Each wheel of our pool cleaner is kept on by a push-in clip, which needs something to hook behind. The stub axle is a blind ABS moulding with a plain drafted bore of 8.4 mm, so it has no shoulder of its own. Provide one.

Measure from the axle's end face. The clip's stem is 5.6 mm across. Its two hooks, each 3 mm wide, spread to 7.4 mm and catch 10.1 mm inside the axle. Their catching faces slope back by 1 in 3 from the stem to the tips, so that the clip can be prised out. Its washer stands 1.8 mm outside. The wheel's bearing slides on over the axle end and has an eight-sided bore of 13 mm across flats.

The clip pulls outward with up to 100 N and is taken out and put back several times over the years, in pool water. There are four axles in a cleaner, so 240,000 a year.

A shoulder that faces inward can't be drawn from a blind bore, so it comes in as a separate sleeve. Its inner end is the shoulder, 10 mm deep, and the hooks open into the wider axle bore behind it. Spread over the hooks' whole 2 × 3 × 0.8 mm, 100 N would be 21 MPa, but their sloped faces touch the bore's edge first. ABS yields there at about 40 MPa, until 100 / (2 × 3 × 40) = 0.42 mm of the 0.8 mm bears. That dents the edge by 0.42 / 3 = 0.14 mm, and the shoulder behind it holds.

ABS also welds to the axle. A flange 12.2 mm across and 1.2 mm thick rests on the axle's end, small enough for the bearing to pass. Under it runs a ridge 0.4 mm high that melts in an ultrasonic weld and lets the sleeve sink by that much. After that the flange is 0.6 mm clear of the clip's washer.

The bore is 5.8 mm, 0.2 mm over the stem, and flares at the mouth to squeeze the hooks together on the way in. The outside tapers a little toward the inner end, for the mould and for easy entry.

The model, in CadQuery:

```python
"""Axle sleeve. Its inner end is the shoulder for the clip's hooks; a ridge under its flange welds it to the axle's end.

z points out of the axle, whose end face is at z = 16.8. The sleeve is drawn before the weld, 0.4 further out than it ends up.
"""

import math
import cadquery as cq

DRAFT = 0.6
PRESS = 0.03
BARB = 0.6
DIRECTOR = 0.4  # height of the ridge that the ultrasonic weld melts; the sleeve stands on it as moulded, and sinks by this much
AXLE_AF = 13
AXLE_BORE = 8.4
AXLE_END = 16.8
SLEEVE_L, SLEEVE_BORE, SLEEVE_FLANGE = 10, 5.8, 1.2
SLEEVE_SEAT = AXLE_END + DIRECTOR


def lean(depth, draft=DRAFT):
    return depth * math.tan(math.radians(draft))


def profile(*points):
    """A half section through points (r, z), to be revolved about Z."""
    return cq.Workplane("XZ").polyline(points).close()


def director(u, v, way):
    """The section of a weld's ridge on a face at v, pointing one way (1 or -1); it is rooted in its piece."""
    return (u - DIRECTOR - 0.2, v - 0.1 * way), (u - 0.1, v + DIRECTOR * way), (u + 0.1, v + DIRECTOR * way), (u + DIRECTOR + 0.2, v - 0.1 * way)


r, bore, tip, flange_r, top = AXLE_BORE / 2 - PRESS, SLEEVE_BORE / 2, SLEEVE_SEAT - SLEEVE_L, AXLE_AF / 2 - 0.4, SLEEVE_SEAT + SLEEVE_FLANGE
sleeve = profile(
    (bore, tip), (r - 0.4, tip), (r - lean(SLEEVE_L - 0.5), tip + 0.5), (r, SLEEVE_SEAT), (flange_r, SLEEVE_SEAT),
    (flange_r, top), (bore + BARB, top), (bore + 0.12, top - BARB),
).revolve(360, (0, 0, 0), (0, 1, 0))
ridge = profile(*director((r + flange_r) / 2, SLEEVE_SEAT, -1)).revolve(360, (0, 0, 0), (0, 1, 0))

result = sleeve.union(ridge)
```
